The driven rod of an electric cylinder is a tube, and it needs an end that a tool joint can screw onto.

From the tube's end face inward there is an M20x1 thread, 14 mm deep. The tube is 25 mm outside. Forward, the joint wants a standard M16x1.5 rod thread, 32 mm long, and its jam nut comes as close as 10.4 mm to the tube's face.

At assembly a bush and wiper for a 25 mm rod slide over this part, so nothing may be wider than the tube. A spanner on this part also tightens the whole rod into its piston.

Push and pull peak at 2,150 N. The end works outside the seal, in workshop air with some dust. 600 a year.

One turned piece in C45 does it, nickel-plated because it lives outside the wiper. A collar seats on the tube's face and takes the push, so the fine thread is not alone.

The collar is a 21 mm hexagon, 7 mm long, with its corners turned to 23 mm. It takes a spanner and still passes through the bush.

Behind it, an M20x1 plug 12 mm long stays clear of the thread's end in the tube. A 2 mm relief lets the collar seat flat. In front, the M16x1.5 thread has a 3 mm relief. Collar and relief end at 10 mm, so the jam nut at 10.4 mm runs on full thread.

The relief's 13.9 mm core is the weakest section: 2,150 / 152 mm² = 14 MPa. Chamfers of 1 mm start both threads.

The part in CadQuery (millimetres):

```python
"""Rod end. Screwed into the hollow rod on the bench, with thread lock; z = 0 is the face that seats on it."""

import math

import cadquery as cq

EDGE = 0.5
RELIEF, FINE_RELIEF = 3, 2  # width of thread reliefs
JOINT_M, JOINT_PITCH, JOINT_L = 16, 1.5, 32  # rod thread M16x1.5
COLLAR_D, COLLAR_L, COLLAR_AF = 23, 7, 21
FINE = 1
PLUG_M = 20
PLUG_L = 12


def relief_d(d, pitch):
    return d - 1.4 * pitch


tip = -COLLAR_L - JOINT_L

collar = (
    cq.Workplane("XY")
    .polygon(6, COLLAR_AF / math.cos(math.pi / 6))
    .extrude(-COLLAR_L)
    .intersect(cq.Workplane("XY").circle(COLLAR_D / 2).extrude(-COLLAR_L))
)

joint = (
    cq.Workplane("XY", origin=(0, 0, tip))
    .circle(JOINT_M / 2)
    .extrude(JOINT_L - RELIEF)
    .faces("<Z")
    .edges()
    .chamfer(2 * EDGE)
    .faces(">Z")
    .workplane()
    .circle(relief_d(JOINT_M, JOINT_PITCH) / 2)
    .extrude(RELIEF)
)

plug = (
    cq.Workplane("XY")
    .circle(relief_d(PLUG_M, FINE) / 2)
    .extrude(FINE_RELIEF)
    .faces(">Z")
    .workplane()
    .circle(PLUG_M / 2)
    .extrude(PLUG_L - FINE_RELIEF)
    .faces(">Z")
    .edges()
    .chamfer(2 * EDGE)
)

result = collar.union(joint).union(plug)
```
